- Job: the floor of a cell strainer's cup. Liquid falls on it first; single cells pass and clumps over 40 µm stay.
- Surroundings, all centred on the cup's axis: a polypropylene frame is moulded round its rim at 200 to 230 °C. At its height the cavity's wall is 25.9 mm across. Boss and core pinch it over the middle 20.8 mm, which stays open.
- Nothing else locates it sideways. The melt must get from one face to the other, and the rim must stay gripped all round even when it lies off centre.
- Load: a syringe plunger 12 mm across, 3 N.
- It is gamma sterilised, used once, and must shed no threads into the sample.
- Quantity: 2,000,000 a year.

The blank has to find its own centre in a 25.9 mm cavity yet leave the melt a way past. A round disc big enough to centre would leave only a thin gap all round. An octagon separates the two jobs.

Its corners, rounded to 2 mm, measure 25.0 mm across and stop 0.44 mm from the wall. Its flats are 23.4 mm apart, which leaves 1.2 mm for the melt. From the pinched circle to a flat, 11.7 − 10.4 = 1.3 mm of rim is buried, and 0.8 mm is left with the blank pushed right over. Whether that grip holds the plunger's 3 N has to be tested.

The cloth is plain-woven PA66 with 40 µm openings, 0.07 mm thick, which withstands the melt. A heated steel-rule die cuts it from a slit web and seals the threads in the same stroke.

The model, in build123d:

```python
"""Floor mesh. An octagon, its rim buried in the frame: its corners centre it in the mould's cavity, and the melt passes its flats."""

from build123d import *

MESH_T = 0.07
DISC_SIDES = 8
DISC_W = 23.4  # across the flats
DISC_R = 2  # corners, 25 across

# Drawn flat, as cut; it hangs slack once the frame has shrunk round it
with BuildPart() as disc:
    with BuildSketch() as outline:
        RegularPolygon(DISC_W / 2, DISC_SIDES, major_radius=False, rotation=180 / DISC_SIDES)
        fillet(outline.vertices(), DISC_R)
    extrude(amount=MESH_T)

result = disc.part
```
